This cover closes the camera bay on top of a drone and carries the camera below it. Cover and camera lift out as one.

Datum: the upper face of the camera's mounting plate, at the bay's middle.

- The plate has four M3 threads, 4 mm deep, on 71 mm across and 68 mm fore and aft. One screw length, M3 x 12, is to serve all four; the heads are 5.7 mm across.
- The body's curved top lies about 13 mm above the datum at the front screws and 7 mm at the rear ones. The cover continues it.
- The opening narrows from 124 mm in front to 104 mm behind and is 79 mm long. Round it the foam has a recess for the cover's edge, 1.2 mm deep, 153.6 mm wide in front, 124.5 mm behind and 86.1 mm long.
- Springs on the plate hold it in the bay. A fingertip under the front or rear edge lifts one end with about 18 N.
- In a hard landing the camera pulls down with 100 N.
- Rain and sun.
- 800 a year.

One screw length at four places fixes the seats: 8.5 mm above the plate, so that 3.5 mm of each M3 x 12 enters the thread. Tubular bosses fill the gap between seat and plate. At the front the seats lie below the surface, in shield-shaped wells. At the rear the surface has fallen below them, so a teardrop fairing surrounds each head.

The cover is wider than the opening on every side, 153 mm in front and 124 mm behind, and rests on some 2,900 mm² of foam. The landing pull of 100 N means 0.035 MPa there.

The recess locates it, with 0.3 mm of play all round. A skirt inside the opening has more, up to 0.8 mm, and stops the cover only if the recess's foam edge gives. This is 5 mm deep, measured from the outer surface, but 9 mm over the middle 56 mm of front and rear, where a fingertip needs something to pull on.

The shell is 1.2 mm thick, injection-moulded in ASA for sunlight. Wells and bosses all draw straight up or down. The teardrop fairings are cored from below to a wall of 1.2 mm. If they were solid, the wall just ahead of the rear screws would be some 5 mm thick, four times the shell, and would sink and hold voids. The bosses run up through the hollow to the seats, and a wall of 1.2 mm stands round the wells: the hollow's roof lies 1 mm above the seats, and rain would otherwise run through into the bay. The skirt runs up to the roof too, as a gap above it couldn't be drawn from the mould.

The part in CadQuery (millimetres):

```python
"""Camera cover.

The origin is at the drone's nose, on the level plane where the body's halves part; x points right, y forward and z up.
"Aft" is the distance behind the nose. The brief's datum lies at (0, -281.5, 33).
"""

import math
import cadquery as cq

NECK_AFT = 411  # where the foam ends
POD_ROWS = [  # aft, half width, height, fullness, fairing width and height
    (0, 8, 3, 2, 0, 3),
    (2, 21, 7, 2.1, 0, 3),
    (6, 31, 12, 2.2, 0, 3),
    (19, 47, 21, 2.4, 0, 3),
    (39, 63, 30, 2.6, 0, 3),
    (60, 75, 37, 2.8, 0, 3),
    (80, 84, 42, 2.9, 2, 3),
    (100, 90, 45, 3.1, 12, 5),
    (120, 94, 47, 3.2, 18, 8),
    (160, 97, 49, 3.3, 18, 15),
    (200, 97, 48, 3.3, 18, 18),
    (240, 96, 47, 3.3, 18, 17),
    (280, 92, 44, 3.3, 17, 13),
    (320, 83, 40, 3.1, 16, 11),
    (348, 72, 37, 2.8, 17, 14),
    (372, 57, 33, 2.5, 16, 13),
    (392, 41, 30, 2.2, 3, 5),
    (NECK_AFT, 33, 28, 2, 0, 3),
    (440, 25.5, 25.5, 2, 0, 3)]  # the lines run on into the motor mount
FAIRING_FADE = 3.5  # height over which the fairing runs out into the pod
FOAM_DRAFT = 2
PANEL = 1.2
PANEL_RADIUS = 3
COVER_EDGE = [(76.5, 239), (72, 282), (62, 324.5)]
COVER_BAY = [(62, 242), (52, 321)]
BAY_Z, BAY_RADIUS = 45, 5  # the openings have these sizes at BAY_Z
SKIRT_WALL, SKIRT_PLAY, SKIRT_DEPTH, DRAFT = 1.3, 0.8, 5, 0.6
GRIP_SIZE = (56, 9)  # width and depth of the camera cover's skirt behind the two edges that it is lifted by
CAMERA_AFT = 281.5
CAMERA_PLATE_Z = 33
COVER_SCREWS = (71, 68)
COVER_SEAT_Z = 41.5
COVER_BOSS_D = 8
COVER_WELL_D, COVER_DISH, BLISTER_Z, BLISTER_RADIUS, BLISTER_LENGTH = 6.2, 10, 35.7, 8, 45
COVER_WELL, COVER_WELL_TURN = [(2.6, -5), (5.6, 4.2)], 35  # the front screws lie in shield-shaped wells that point outward: half width, aft
CLEAR = {3: 3.4}


def sin(degrees):
    return math.sin(math.radians(degrees))


def cos(degrees):
    return math.cos(math.radians(degrees))


def tan(degrees):
    return math.tan(math.radians(degrees))


def running(steps):
    """The running total of these steps, from 0."""
    totals = [0]
    for step in steps:
        totals.append(totals[-1] + step)
    return totals


def through(rows, stations, t):
    """The row at t, on curves that pass through the rows and never overshoot them."""
    k = min(max(sum(s <= t for s in stations) - 1, 0), len(rows) - 2)
    step = stations[k + 1] - stations[k]
    u, out = (t - stations[k]) / step, []
    for column in zip(*rows):
        rates = [(column[i + 1] - column[i]) / (stations[i + 1] - stations[i]) for i in (max(k - 1, 0), k, min(k + 1, len(rows) - 2))]
        p, q = (2 * a * b / (a + b) if a * b > 0 else 0 for a, b in zip(rates, rates[1:]))
        out.append((1 + 2 * u) * (1 - u) ** 2 * column[k] + u * (1 - u) ** 2 * step * p + u * u * (3 - 2 * u) * column[k + 1] + u * u * (u - 1) * step * q)
    return out


def evenly(rows, count):
    """Rows at even steps along the outline, so that a loft through them doesn't bulge."""
    run = running(math.hypot(b[0] - a[0], b[1] + b[4] - a[1] - a[4]) for a, b in zip(rows, rows[1:]))
    return [through(rows, run, run[-1] * k / (count - 1)) for k in range(count)]


def arch(aft, half, high, fullness, fairing, fairing_z):
    """A half section of the pod, above the parting."""
    fine = []
    for k in range(181):
        across, z = abs(cos(k / 2)) ** (2 / fullness), high * sin(k / 2) ** (2 / fullness)
        x = across * (half - z * tan(FOAM_DRAFT) + fairing / (1 + math.exp((z - fairing_z) / FAIRING_FADE)))
        fine.append((x, z))
    run = running(math.dist(a, b) for a, b in zip(fine, fine[1:]))
    quarter = [through(fine, run, run[-1] * (k / 14) ** 1.4) for k in range(15)]
    points = [cq.Vector(x, -aft, z) for x, z in quarter] + [cq.Vector(-x, -aft, z) for x, z in quarter[-2::-1]]
    return cq.Wire.assembleEdges([
        cq.Edge.makeSpline(points, parameters=list(range(len(points)))),
        cq.Edge.makeLine(points[-1], points[0]),
    ])


# The pod above the parting
pod = cq.Workplane(obj=cq.Solid.makeLoft([arch(*row) for row in evenly(POD_ROWS, 40)]))


def crown(drop):
    """The top of the pod, let down by drop: the underside of a panel, or its seat."""
    return pod.translate((0, 0, -drop))


def post(x, aft, start, end, d, draft):
    """An upright cone from height start to end, d across at end, and wider toward start by its draft."""
    way, length = math.copysign(1, end - start), abs(end - start)
    cone = cq.Solid.makeCone(d / 2 + length * tan(draft), d / 2, length, cq.Vector(x, -aft, start), cq.Vector(0, 0, way))
    return cq.Workplane(obj=cone)


def drafted(half, radius, grow, z, start, end, draft):
    """A solid between two heights that narrows from start to end.

    At height z its outline has round corners, given as x, aft for the right half, and is then grown.
    """
    corners = [cq.Vector(-x, -aft, start) for x, aft in half] + [cq.Vector(x, -aft, start) for x, aft in half[::-1]]
    outline = cq.Wire.makePolygon(corners, close=True)
    outline = outline.fillet2D(radius, outline.Vertices())
    wide = outline.offset2D(grow + abs(start - z) * tan(draft))[0]
    return cq.Workplane("XY").add(wide).toPending().extrude(end - start, taper=draft)


def skin_plate(edge, thickness=PANEL):
    right = [(x, -aft) for x, aft in edge]
    left = [(-x, -aft) for x, aft in edge[::-1]]
    return (
        cq.Workplane("XY", origin=(0, 0, 15))
        .moveTo(*right[0])
        .threePointArc(right[1], right[2])
        .lineTo(*left[0])
        .threePointArc(left[1], left[2])
        .close()
        .extrude(45)
        .edges("|Z")
        .fillet(PANEL_RADIUS)
        .intersect(pod)
        .cut(crown(thickness))
    )


def cover_skirt():
    """It is deeper in the middle of its front and rear, where a finger lifts the cover."""
    width, depth = GRIP_SIZE
    bottom = 28
    wall = drafted(COVER_BAY, BAY_RADIUS, -SKIRT_PLAY, BAY_Z, 55, bottom, DRAFT).cut(
        drafted(COVER_BAY, BAY_RADIUS, -SKIRT_PLAY - SKIRT_WALL, BAY_Z, bottom - 1, 56, DRAFT)
    )
    grip = drafted([(width / 2, CAMERA_AFT - 60), (width / 2, CAMERA_AFT + 60)], 6, 0, BAY_Z, 55, 25, 10)
    return wall.cut(crown(depth)).cut(crown(SKIRT_DEPTH).cut(grip))


def blister(x, aft, inset=0):
    """The teardrop that fairs a rear camera screw. Drawn in by inset, it is whole, and reaches down through the panel."""
    radius = BLISTER_RADIUS - inset
    length = BLISTER_LENGTH * math.sqrt(radius / BLISTER_RADIUS)  # keeps the wall between two teardrops even
    drop = (
        cq.Workplane("XY", origin=(x, -aft, BLISTER_Z))
        .moveTo(0, -radius)
        .threePointArc((radius * cos(45), -radius * sin(45)), (radius, 0))
        .ellipseArc(radius, length, 0, 90)
        .close()
        .revolve(360, (0, 0, 0), (0, 1, 0))
    )
    return drop if inset else drop.cut(crown(PANEL / 2))


def well(x, aft, end, grow=0):
    """A front screw's well, or with grow the wall round it, down to the height end."""
    return (
        drafted(COVER_WELL, 2.4, grow, COVER_SEAT_Z, 50, end, COVER_DISH)
        .rotate((0, 0, 0), (0, 0, 1), -math.copysign(COVER_WELL_TURN, x))
        .translate((x, -aft, 0))
    )


front, rear = (
    [(side * COVER_SCREWS[0] / 2, CAMERA_AFT + end * COVER_SCREWS[1] / 2) for side in (1, -1)]
    for end in (-1, 1)
)

bosses = [post(*spot, 55, CAMERA_PLATE_Z, COVER_BOSS_D - 0.4, DRAFT) for spot in front + rear]
bosses += [well(*spot, COVER_SEAT_Z - PANEL, PANEL) for spot in front]
bosses += [post(*spot, 50, COVER_SEAT_Z - PANEL, COVER_WELL_D + 2 * PANEL, 2) for spot in rear]  # walls round the rear wells

# Bosses and skirt, cut off inside the panel that they hang from, or inside the domes on it
hung = cover_skirt()
for boss in bosses:
    hung = hung.union(boss)
inside = crown(PANEL / 2)
for spot in rear:
    inside = inside.union(blister(*spot, PANEL / 2))
hung = hung.intersect(inside)

cover = skin_plate(COVER_EDGE)
for spot in rear:
    cover = cover.union(blister(*spot))
for spot in rear:
    cover = cover.cut(blister(*spot, PANEL))  # the fairings are cored from below
cover = cover.union(hung)

# Shield-shaped wells at the front screws, round in the rear ones' fairings
for spot in front:
    cover = cover.cut(well(*spot, COVER_SEAT_Z))
for spot in rear:
    cover = cover.cut(post(*spot, 50, COVER_SEAT_Z, COVER_WELL_D, 2))
for spot in front + rear:
    cover = cover.cut(post(*spot, CAMERA_PLATE_Z, COVER_SEAT_Z + 0.5, CLEAR[3], DRAFT))

result = cover
```
